Power transistors on an inverter board shed their heat through the board's back into an aluminium bar, and something must fill the space between. The bar's face measures 150 x 25.4 mm and lies parallel to the board, 0.6 mm from it, once the board is screwed down. The filler has to carry heat, even out solder and small height errors, and insulate the bar from about 170 V on the board, also round the bar's edges. It stays in place for the machine's life, indoors. 2,000 a year.

The filler must be soft, insulating and able to conduct heat, which points to a silicone gap pad. I take it 0.8 mm thick. In the 0.6 mm gap it is squeezed by about a quarter, so it presses on both faces and flows round the solder.

It measures 158 x 33.4 mm, 4 mm beyond the bar on every side. Without that margin, the board's live copper would face the bar's bare edge across 0.6 mm of air; with it, the path round the pad is at least 4 mm. The corners have a 2 mm radius.

A steel-rule die cuts it from sheet.

The model, in FreeCAD:

```python
"""Thermal pad."""

import FreeCAD as App
import Part
from FreeCAD import Vector

HEAT_BAR = (150, 25.4, 6.35)

length, width = HEAT_BAR[0] + 8, HEAT_BAR[1] + 8
thickness = 0.8

pad = Part.makeBox(length, width, thickness, Vector(-length / 2, -width / 2, 0))
corners = [e for e in pad.Edges if abs(e.CenterOfMass.z - thickness / 2) < 1e-6]
pad = pad.makeFillet(2, corners)

result = pad
Part.show(result)
```
